- Presses four arm roots down on a quadcopter's base plate, and is the deck for the flight boards.
- Datum: x from the centre line, y aft, in mm.
- Ten M3 press nuts enter from above: knurl 4.3 across and 2 long, flange 6. Six hold arms, at (±39, -60.5), (±15.25, -53.5) and (±39, 40.5). Four sit on the boards' 30.5 square, centred at (0, -6.5); the rear two also hold arms.
- Other boards use M2 on a 20 square, or on a 25.5 square turned 45°, about the same centre.
- Front arms run 16.5° ahead of abeam, rear roots 46° behind it.
- At full thrust an outer arm screw pulls with up to 230 N.
- Yearly need: 300.

This plate is loaded at its nuts and must not short the boards above it. Glass-epoxy insulates, and 3 mm is thicker than the nut's 2 mm shank. The nut therefore never touches the arm, and tightening the screw draws its flange down on the plate. Under that flange 230 N spreads over 14.4 mm², about 16 MPa.

The nut seats are routed 4.2 mm, and the 4.3 mm knurls cut their own grip.

The outline is four lobes along the arms, each 12 mm wide and reaching 6.3 mm past its outer screw. The waist is set by the turned 25.5 square, whose side holes lie at x = ±18; an edge at 21.3 leaves 2.2 mm of laminate outside them. Two windows on the centre line save weight clear of the holes.

The part in build123d (millimetres):

```python
"""Clamping plate."""

from math import cos, dist, radians, sin, sqrt
from build123d import *

CLAMP_T = 3
M2_HOLE = 2.2
NUT_SEAT = 4.2
STACK_M3, STACK_MID, STACK_SMALL = 30.5, 25.5, 20  # the standard square board patterns
STACK_Y = -6.5
ARM_W = 12
ROOT_X = 39  # outer root screws
FRONT = dict(root_y=-60.5, root_sweep=-16.5, sweep=-16.5, length=117.5)
REAR = dict(root_y=40.5, root_sweep=46, sweep=52.5, length=182)
LOBE_REACH, LOBE_R, WAIST_X = 6.3, 3.5, 21.3
CLAMP_WINDOWS = [[(0, -48), (8, -38), (0, -28)], [(0, STACK_Y - 9), (8, STACK_Y), (0, STACK_Y + 9)]]
WINDOW_R = 2
CLAMP_FRONT_X, CLAMP_REAR_X = 15, 19  # where the lobes run into the plate's ends


def outline(corners, plane=Plane.XY):
    with BuildSketch(plane) as sketch:
        with BuildLine():
            Polyline([c[:2] for c in corners], close=True)
        make_face()
        for radius in sorted({c[2] for c in corners if len(c) > 2}):
            spots = [c[:2] for c in corners if c[2:] == (radius,)]
            fillet(sketch.vertices().filter_by(lambda v: any(dist((v.X, v.Y), spot) < 0.001 for spot in spots)), radius)
    return sketch.sketch


def across_y(half):
    """A whole outline from its half at x >= 0."""
    return half + [(-x, *rest) for x, *rest in reversed(half) if x]


def pairs(points):
    return [(side * x, y) for x, y in points for side in (1, -1)]


def square(side, y):
    return pairs([(side / 2, y - side / 2), (side / 2, y + side / 2)])


def on_root(arm, along, across=0):
    """A point of the left arm's root, measured from its outer screw."""
    a = radians(arm["root_sweep"])
    return ROOT_X + along * cos(a) - across * sin(a), arm["root_y"] + along * sin(a) + across * cos(a)


def root_at(arm, x, across=0):
    """Where a line along the left arm's root passes x."""
    a = radians(arm["root_sweep"])
    return on_root(arm, (x - ROOT_X + across * sin(a)) / cos(a), across)


def lobe(arm, front_x, front_r, rear_x, rear_r):
    """The corners of a plate's lobe, from the front round to the rear."""
    w = ARM_W / 2
    return [(*root_at(arm, front_x, -w), front_r), (*on_root(arm, LOBE_REACH, -w), LOBE_R),
            (*on_root(arm, LOBE_REACH, w), LOBE_R), (*root_at(arm, rear_x, w), rear_r)]


STACK_FRONT, STACK_REAR = square(STACK_M3, STACK_Y)[:2], square(STACK_M3, STACK_Y)[2:]
FRONT_INNER = root_at(FRONT, STACK_M3 / 2)
ARM_SCREWS = pairs([on_root(FRONT, 0), on_root(REAR, 0), FRONT_INNER])
NUTS = ARM_SCREWS + STACK_REAR + STACK_FRONT
DIAMOND = STACK_MID / sqrt(2)
STACK_M2 = square(STACK_SMALL, STACK_Y) + pairs([(DIAMOND, STACK_Y)]) + [(0, STACK_Y - DIAMOND), (0, STACK_Y + DIAMOND)]


def windows(halves):
    """Windows on the centre line, each from its half at x >= 0."""
    with BuildSketch() as sketch:
        for half in halves:
            add(outline([(x, y, WINDOW_R) for x, y in across_y(half)]))
    return sketch.sketch


half = lobe(FRONT, CLAMP_FRONT_X, 6, WAIST_X, 6) + lobe(REAR, WAIST_X, 12, CLAMP_REAR_X, 3)
with BuildPart() as part:
    extrude(outline(across_y(half)), CLAMP_T, dir=(0, 0, 1))
    with BuildSketch():
        add(windows(CLAMP_WINDOWS))
        with Locations(NUTS):
            Circle(NUT_SEAT / 2)
        with Locations(STACK_M2):
            Circle(M2_HOLE / 2)
    extrude(amount=CLAMP_T, mode=Mode.SUBTRACT)

result = part.part
```
